We need the nameplate for a small hobby servo. It goes into a recess in the black nylon roof, 5.9 mm long and 10 mm wide, 0.15 mm deep. The recess floor is curved along its 5.9 mm length, with a radius of about 41.8 mm, and straight across. Fingers rub over it whenever someone fits the servo, so its edges shouldn't catch. An assembler places it by hand as the last step, about 800 times a day, and has no time to line it up exactly. Use is outdoors in dry weather. Quantity: 200,000 a year.

Self-adhesive PET film needs no second fixing step, and a steel-rule die cuts it cheaply. At 0.1 mm thick the film lies 0.05 mm below the surrounding roof, so a finger passes over the edge. It also bends easily to the 41.8 mm radius: over its own length the rise is only 5.4² / (8 x 41.8) = 0.09 mm.

I make it 5.4 x 9.6 mm. That leaves 0.25 mm at each end and 0.2 mm at each side, enough for placing by hand without a jig. The corners have a 1 mm radius, since a sharp corner is where a film starts to peel.

The part in CadQuery (millimetres):

```python
"""Label. Self-adhesive film that follows the roof; origin in the middle of its underside."""

import cadquery as cq

CASE_L = 23.2
ROOF_FROM, ROOF_DROP = 2.5, 1
ROOF_R = ((CASE_L / 2 - ROOF_FROM) ** 2 + ROOF_DROP**2) / (2 * ROOF_DROP)
RECESS_DEPTH = 0.15
LABEL_L, LABEL_W, LABEL_T, LABEL_R = 5.4, 9.6, 0.1, 1

radius = ROOF_R - RECESS_DEPTH
outline = (
    cq.Workplane("XY")
    .rect(LABEL_L, LABEL_W)
    .extrude(1, both=True)
    .edges("|Z")
    .fillet(LABEL_R)
)
label = (
    cq.Workplane("XZ")
    .center(0, -radius)
    .circle(radius + LABEL_T)
    .circle(radius)
    .extrude(LABEL_W, both=True)
    .intersect(outline)
)

result = label
```
